Two of these pads, facing each other, lock a robot to its tool; this one slides 3 mm along -Y, 3.8 mm at most, over the ends of two lug heads and carries 1,280 N between them, up to 740 N on one. From the mating face's centre, the heads are 7.8 mm wide at X ±10 and end round at Y 11.4, their upper faces 10.1 mm deep there and rising at 14° towards necks at Y 7, with 2.5 mm fillets between; the roof is at Z -2.2, the floor at Z -10.3 but -8.9 in the outer corners, and the room is 38 mm wide to Y 17 and 10.2 mm to Y 26, with guide walls 8 mm apart in the middle. A 4.2 mm lever at Z -6, whose rim reaches Y 15 when open and Y 12.4 as it locks, drives two 7 × 2 mm bearings at Y 19.7 against a 7 mm wide sprung support; the spring is 6 mm across, seated at Y 4.8, and opening springs of 2.5 mm press at X ±16.6; 800 a year, greased.

Each jaw bridges a lug slot about 10 mm wide. 740 N in the middle gives 1,850 N mm on a section 5 mm deep and 7.3 mm high, less 2.7 × 4.4 mm for the lever's gap: about 47 MPa. 42CrMo4 as sold takes that without hardening, so I mill the pad, tumble it and blacken it.

The jaws carry the same 14° ramp as the heads and match it after 3 mm of travel. Further travel takes up wear and tolerance.

A 7.8 mm tongue runs between the guide walls and holds the spring in a 6.2 mm bore, which leaves 0.8 mm of wall each side. The 7.1 mm window takes support and bearings; its round end lets the bearings pull the pad open. A 4.4 mm high gap through the 10 mm ear and into the pad's back admits the lever.

The back corners are relieved 1.5 mm underneath and pass 0.2 mm above the raised floor. Two 2.7 mm pockets seat the opening springs.

CAD program (build123d, mm):

```python
"""Lock pad."""

from math import radians, tan
from build123d import *

EDGE_R = 1
LEAD_IN = 0.3
TOOL_T = 20
SPLIT = 8.2  # the lower face of the lever's gap, GROOVE_TOP the upper: 0.1 of play over and under the lever
LUG_L = 22.8
HEAD_UNDER = 10.1
RAMP = 14  # degrees; greased, it holds the 1,280 N from a friction of 0.1 up
GROOVE_TOP = 3.8
PIVOT_Y = 26
LOCK_Z = -(GROOVE_TOP + SPLIT) / 2
CAM_BASE = 6.3
ROLLER_D = 7
ROLLER_Y = PIVOT_Y - CAM_BASE
ROOF, PAD_T, PAD_PLAY = 2.2, 8, 0.1
PAD_Z = -ROOF - PAD_T / 2
JAW_Y = 12
PAD_BACK, PAD_L = 17, 37.8
RELIEF_L, RELIEF_CUT, RELIEF_H = 6, 4, 1.5  # under the pads' back corners, clear of the ledges
TONGUE_W, TONGUE_Y = 7.8, 3.9
EAR_W, EAR_Y = 10, 24.3
GAP_L, GAP_Y = 24.5, 14.3  # the lever's way between the ears
MILL_R, FINE_R = 2.2, 1.6  # inside corners, for cutters of 4 and 3 mm
JAW_NOSE_R = 0.5
GRIP_TRAVEL = 3
SUPPORT_STROKE = 1.6
SUPPORT_BACK = 6.2
WINDOW_W = ROLLER_D + PAD_PLAY
SHORT_SPRING = {"wire": 1.1, "outer": 6, "active_coils": 4, "free_length": 10.4, "fitted_length": 8.7}
LONG_SPRING = {"wire": 0.35, "outer": 2.5, "active_coils": 56, "free_length": 37, "fitted_length": 29}  # they only hold the levers open
SHORT_BORE, LONG_BORE = 6.2, 2.7
SHORT_SEAT_Y = ROLLER_Y - SUPPORT_BACK - SHORT_SPRING["fitted_length"]
LONG_SEAT_Y = LONG_SPRING["fitted_length"] / 2
SLIDER_W = 4.6
SLIDER_X = (PAD_L - SLIDER_W) / 2
ABOVE = (Align.CENTER, Align.MIN)


def level(z):
    return Plane.XY.offset(z)


def drilled(at, along, *steps, point=140, mouth=0):
    """The room of a hole: (diameter, depth) steps, the drill's point and a chamfered mouth."""
    first = steps[0][0] / 2
    outline, depth = [(0, 0), (first + mouth, 0)] if mouth else [(0, 0)], mouth
    for d, to in steps:
        outline += [(d / 2, depth), (d / 2, to)]
        depth = to
    outline.append((0, depth + steps[-1][0] / 2 / tan(radians(point / 2))))
    with BuildPart() as hole:
        with BuildSketch(Plane.XZ):
            Polygon(*outline, align=None)
        revolve(axis=Axis.Z)
    return Plane(at, z_dir=along).location * hole.part


def edges_at(builder, z):
    return builder.edges().filter_by(Plane.XY).filter_by_position(Axis.Z, z - 0.001, z + 0.001)


def ramp_depth(y):
    """How far the upper face of a lug's head lies below the mating face."""
    return HEAD_UNDER + (y - LUG_L / 2) * tan(radians(RAMP))


def pad_outline():
    with BuildSketch() as pad:
        for y, end, width in ((TONGUE_Y, JAW_Y, TONGUE_W), (JAW_Y, PAD_BACK, PAD_L), (PAD_BACK, EAR_Y, EAR_W)):
            with Locations((0, y)):
                Rectangle(width, end - y, align=ABOVE)
        tip, front, back, ear = pad.vertices().group_by(Axis.Y)
        for corners, radius in ((tip + ear, EDGE_R), (front.sort_by(Axis.X)[1:3] + back.sort_by(Axis.X)[::3], MILL_R), (back.sort_by(Axis.X)[1:3], FINE_R)):
            fillet([pad.vertices().sort_by_distance(corner.center())[0] for corner in corners], radius)
    return pad.sketch


def window_outline():
    """Takes the support and both bearings. The short spring presses them against its round end, by which the pad is also drawn back."""
    start, end = ROLLER_Y - SUPPORT_BACK - SUPPORT_STROKE, ROLLER_Y + (ROLLER_D - WINDOW_W) / 2
    with BuildSketch() as window:
        with Locations((0, start)):
            Rectangle(WINDOW_W, end - start, align=ABOVE)
        fillet(window.vertices().group_by(Axis.Y)[0], FINE_R)
        with Locations((0, end)):
            Circle(WINDOW_W / 2)
    return window.sketch


def jaw_outline():
    """A jaw across y and z: its ramp matches the upper face of a lug's head."""
    with BuildSketch() as jaw:
        Polygon((JAW_Y, 0), (JAW_Y, -ramp_depth(JAW_Y - GRIP_TRAVEL)), (PIVOT_Y, -ramp_depth(PIVOT_Y - GRIP_TRAVEL)), (PIVOT_Y, 0), align=None)
        fillet(jaw.vertices().group_by(Axis.X)[0].sort_by(Axis.Y)[0], JAW_NOSE_R)
    return jaw.sketch


def gap_outline():
    """Across x and z."""
    with BuildSketch() as gap:
        with Locations((0, LOCK_Z)):
            SlotOverall(GAP_L, SPLIT - GROOVE_TOP)
    return gap.sketch


def relief_outline():
    """The two ends of a pad, outside the lugs' heads."""
    with BuildSketch() as reliefs:
        back, front = PAD_L / 2 - RELIEF_L, PAD_L / 2 - RELIEF_L + RELIEF_CUT
        Polygon((PAD_L, 0), (PAD_L, PAD_BACK), (back, PAD_BACK), (front, PAD_BACK - RELIEF_CUT), (front, 0), align=None)
        mirror(about=Plane.YZ)
    return reliefs.sketch


with BuildPart() as pad:
    extrude(level(-ROOF) * pad_outline(), amount=-PAD_T)
    chamfer(edges_at(pad, -ROOF), LEAD_IN)
    for side in (1, -1):
        with BuildSketch(Plane.YZ.offset(side * (TONGUE_W / 2 + MILL_R))):
            Rectangle(PIVOT_Y, TOOL_T, align=(Align.MIN, Align.MAX))
            add(jaw_outline(), mode=Mode.SUBTRACT)
        extrude(amount=side * PAD_L, mode=Mode.SUBTRACT)
    extrude(level(-ROOF - PAD_T) * relief_outline(), amount=RELIEF_H, dir=(0, 0, 1), mode=Mode.SUBTRACT)
    extrude(window_outline(), amount=-TOOL_T, mode=Mode.SUBTRACT)
    extrude(Plane.XZ.offset(-EAR_Y) * gap_outline(), amount=EAR_Y - GAP_Y, mode=Mode.SUBTRACT)
    add(drilled((0, EAR_Y, PAD_Z), (0, -1, 0), (SHORT_BORE, EAR_Y - SHORT_SEAT_Y), point=180), mode=Mode.SUBTRACT)
    for x in (SLIDER_X, -SLIDER_X):
        add(drilled((x, JAW_Y, LOCK_Z), (0, 1, 0), (LONG_BORE, LONG_SEAT_Y - JAW_Y), point=180, mouth=LEAD_IN), mode=Mode.SUBTRACT)

result = pad.part
```
